Inside the robot's wrist, the drive turns a corner to reach the tool flange. You are designing the small gear of that pair and whatever carries it.

Datum: the point where the two axes cross at 90°; z runs out along the pinion's axis.

- Mate: bevel ring gear, module 2, 40 teeth, straight, 20° pressure angle, 10 mm face. Ratio 2.5:1.
- Two ball bearings, 15 × 28 × 7 mm, at z = 47 to 54 and 85 to 92, fixed in a hollow trunnion. A circlip outside the second holds the shaft.
- Belt pulley: bore 15 mm, z = 96 to 116, 5 × 5 × 16 key centred at z = 105.
- A cable liner 54.6 mm across runs round the flange axis, so keep clear of it.

Peak torque at the pinion is 20 Nm, in both directions, in grease. Backlash must be very small. 400 a year.

The ratio gives 16 teeth. At the small end their root is only 21 mm across. A separate gear on a 15 mm keyed shaft would have less than 1 mm left over the key, so gear and shaft are one piece.

I turn it from 16MnCr5, mill the tooth gaps and the key seat, case-harden it and grind the shaft. The teeth are then lapped with their own ring gear, and only 0.01 mm is taken off them for backlash.

At mid-face the pitch radius is 14.1 mm, so 20 Nm presses with 1.4 kN. That bends a tooth to about 1,400 / (10 × 1.77 × 0.3) = 265 MPa, which hardened teeth bear.

The front is cut flat at z = 31.6 and clears the liner by 4 mm. Behind the teeth, a 19 mm neck ends in a shoulder at z = 47 against the first bearing. With the circlip groove at z = 92, it holds the shaft both ways.

The model, in FreeCAD:

```python
"""Bevel pinion."""

import math
import FreeCAD as App
import Part
from FreeCAD import Vector


class Gear:
    def __init__(self, module, teeth, backlash=0.04):
        self.module = module
        self.teeth = teeth
        self.backlash = backlash  # off its teeth

    @property
    def pitch_d(self):
        return self.module * self.teeth

    @property
    def tip_d(self):
        return self.module * (self.teeth + 2)


LEAD = 0.5  # lead-in chamfer
KEY_WIDTH, KEY_LENGTH, KEY_SEAT = 5, 16, 3  # DIN 6885 A parallel key
KEY_Z = 15
CLIP_BORE, CLIP_WIDTH = 14.3, 1
SIDE_Y = 90
PULLEY_Y, PULLEY_WIDE = 96, 20
PULLEY_BORE = 15
PULLEY_KEY_Y = SIDE_Y + KEY_Z
BEVEL_RING, BEVEL_PINION, BEVEL_FACE = Gear(2, 40, backlash=0.01), Gear(2, 16, backlash=0.01), 10
TRUNNION_START = 47
TRUNNION_END = 92


def turned(profile):
    """A profile of (diameter, level), revolved."""
    points = [Vector(d / 2, 0, z) for d, z in profile]
    section = Part.Face(Part.makePolygon(points + points[:1]))
    return section.revolve(Vector(0, 0, 0), Vector(0, 0, 1), 360)


def groove(d, start, end):
    outer = Part.makeCylinder(d / 2 + 4, end - start, Vector(0, 0, start))
    return outer.cut(Part.makeCylinder(d / 2, end - start, Vector(0, 0, start)))


def key_seat(shaft, middle):
    floor = shaft / 2 - KEY_SEAT
    r = KEY_WIDTH / 2
    low, high = middle - KEY_LENGTH / 2 + r, middle + KEY_LENGTH / 2 - r
    a, b = Vector(floor, -r, low), Vector(floor, r, low)
    c, d = Vector(floor, r, high), Vector(floor, -r, high)
    rim = Part.Wire([
        Part.Arc(a, Vector(floor, 0, low - r), b).toShape(),
        Part.LineSegment(b, c).toShape(),
        Part.Arc(c, Vector(floor, 0, high + r), d).toShape(),
        Part.LineSegment(d, a).toShape(),
    ])
    return Part.Face(rim).extrude(Vector(KEY_SEAT + 1, 0, 0))


def half_tooth(gear, radius):
    """Half the angle, in radians, that an involute tooth of 20 degrees takes at this radius."""
    pressure = math.radians(20)
    there = math.acos(min(gear.pitch_d / 2 * math.cos(pressure) / radius, 1))
    thick = gear.module * math.pi / 2 - gear.backlash
    return thick / gear.pitch_d + math.tan(pressure) - pressure - math.tan(there) + there


def flank_radii(gear, count=5):
    """The root's radius, and radii along the involute to just past the tip."""
    root = gear.tip_d / 2 - 2.25 * gear.module
    start, end = max(root, gear.pitch_d / 2 * math.cos(math.radians(20))), gear.tip_d / 2 + 0.05 * gear.module
    return root, [start + (end - start) * (k / (count - 1)) ** 1.5 for k in range(count)]


def cone_point(gear, mate, rise, share=1):
    """(diameter, z) on a bevel gear whose apex is the origin: "rise" above the pitch cone at the heel, at this share of the cone's length."""
    cone = math.atan2(gear.teeth, mate.teeth)
    return (gear.pitch_d + 2 * rise * math.cos(cone)) * share, (mate.pitch_d / 2 - rise * math.sin(cone)) * share


def bevel_gap(gear, mate):
    """The heel's section of the tooth gap on +x, from the spur gear of the back cone."""
    slant = math.cos(math.atan2(gear.teeth, mate.teeth))
    spur = Gear(gear.module, gear.teeth / slant, gear.backlash)
    root, radii = flank_radii(spur, 7)
    flank = []
    for r in sorted({root, *radii}):
        d, z = cone_point(gear, mate, r - spur.pitch_d / 2)
        angle = math.pi / gear.teeth - half_tooth(spur, r) / slant
        flank.append(Vector(d / 2 * math.cos(angle), d / 2 * math.sin(angle), z))
    d, z = cone_point(gear, mate, 1.5 * gear.module)
    return [*flank, Vector(d / 2, 0, z), *[Vector(p.x, -p.y, p.z) for p in flank[::-1]]]


def bevel_gaps(gear, mate):
    ray = Vector(gear.teeth, 0, mate.teeth)
    ray.normalize()
    length = math.hypot(gear.pitch_d, mate.pitch_d) / 2
    ends = []
    for far in (length - BEVEL_FACE - 1, length + 1):
        points = [p * (far / p.dot(ray)) for p in bevel_gap(gear, mate)]
        ends.append(Part.makePolygon(points + points[:1]))
    gap = Part.makeLoft(ends, True, True)
    return [gap.rotated(Vector(0, 0, 0), Vector(0, 0, 1), 360 * k / gear.teeth) for k in range(gear.teeth)]


def bevel_rim(gear, mate):
    """The blank round a bevel gear's teeth: toe under the root, toe at the tip, heel at the tip, heel under the root."""
    toe, under = 1 - BEVEL_FACE / (math.hypot(gear.pitch_d, mate.pitch_d) / 2), -1.6 * gear.module
    return [cone_point(gear, mate, rise, share) for rise, share in ((under, toe), (gear.module, toe), (gear.module, 1), (under, 1))]


def bevel_pinion_blank():
    teeth = bevel_rim(BEVEL_PINION, BEVEL_RING)
    end = PULLEY_Y + PULLEY_WIDE
    return [(0, teeth[0][1]), (teeth[2][0] * teeth[0][1] / teeth[2][1], teeth[0][1]), *teeth[2:], (19, teeth[-1][1]), (19, TRUNNION_START), (PULLEY_BORE, TRUNNION_START),
            (PULLEY_BORE, end - LEAD), (PULLEY_BORE - 2 * LEAD, end), (0, end)]


pinion = turned(bevel_pinion_blank())
pinion = pinion.cut(groove(CLIP_BORE, TRUNNION_END - 0.05, TRUNNION_END + CLIP_WIDTH + 0.05))
pinion = pinion.cut(key_seat(PULLEY_BORE, PULLEY_KEY_Y))
pinion = pinion.cut(bevel_gaps(BEVEL_PINION, BEVEL_RING))

result = pinion
Part.show(result)
```
